When the tank is lifted off the robot, its outlet must shut by itself; when it is set down, a fixed pin opens it. You design the moving valve body.

Heights are from the inside face of the tank's floor, which is 3 mm thick. The floor has a guide hole of 6.4 mm and, round it, four flow holes of 3.5 mm on a 15 mm circle. A silicone disc, 2 mm thick and 23 mm across with a 5.4 mm bore, seals them from inside. With the tank in place, the pin's top is at −27 and the disc must be 4 mm clear of the floor.

Under the floor a spring, 9 mm across, pushes down on a washer of 6.4 mm bore with up to 8 N. The washer's underside belongs at −23.8 when the valve is open. The body goes in from above and the spring from below.

It lives in disinfectant. We make 1,000 tanks a year.

With only 1,000 a year and a round shape, turning from PP rod saves a mould, and PP suits the disinfectant.

The stem is 6 across, with 0.2 a side in its guide. Its length follows from the open position: from the pin at −27 to the top of the disc at +6 is 33. The head is 23 across and 3 thick, as wide as the disc. The flow holes reach out to 18.5, so the disc overlaps them by more than 2 all round.

The spring's washer rests on a standard 6 mm shaft circlip, which goes on last from below. It must be of stainless steel, as the usual spring steel would rust in the disinfectant. Its groove is 5.7 across and 0.8 wide, 2.5 from the stem's end. The 8 N press on a shoulder of 2.8 mm², under 3 MPa, which PP carries. A chamfer of 0.5 leads the stem through disc and guide.

CAD program (FreeCAD, mm):

```python
"""Poppet, head up. Its origin is on the stem's end, which is at -27 in the brief's heights when the valve is open.

SEAM_Z, PUSH_PIN_TOP and POPPET_CLIP_Z are heights above the ground, where the inside face of the tank's floor is at 545.
"""

import FreeCAD as App
import Part
from FreeCAD import Vector

WALL = 3  # mouldings
SEAM_Z = 542
SEAL_T = 2
PUSH_PIN_TOP = 518
POPPET_D = 23
POPPET_STEM = 6
POPPET_LIFT = 4
POPPET_CLIP_Z = 520.5
TANK_FLOOR_Z = SEAM_Z
POPPET_GROOVE_D = 5.7
POPPET_GROOVE_W = 0.8


def tube(outer, inner, z0, z1):
    base = Vector(0, 0, z0)
    return Part.makeCylinder(outer / 2, z1 - z0, base).cut(Part.makeCylinder(inner / 2, z1 - z0, base))


POPPET_HEAD = TANK_FLOOR_Z + WALL + POPPET_LIFT + SEAL_T - PUSH_PIN_TOP  # above the stem's end
POPPET_GROOVE = POPPET_CLIP_Z - PUSH_PIN_TOP

stem = Part.makeCylinder(POPPET_STEM / 2, POPPET_HEAD)
head = Part.makeCylinder(POPPET_D / 2, 3, Vector(0, 0, POPPET_HEAD))
poppet = stem.fuse(head).removeSplitter()
poppet = poppet.makeChamfer(0.5, [e for e in poppet.Edges if e.CenterOfMass.z < 0.01])
poppet = poppet.cut(tube(POPPET_STEM + 1, POPPET_GROOVE_D, POPPET_GROOVE, POPPET_GROOVE + POPPET_GROOVE_W))  # for a DIN 471 ring

result = poppet
Part.show(result)
```
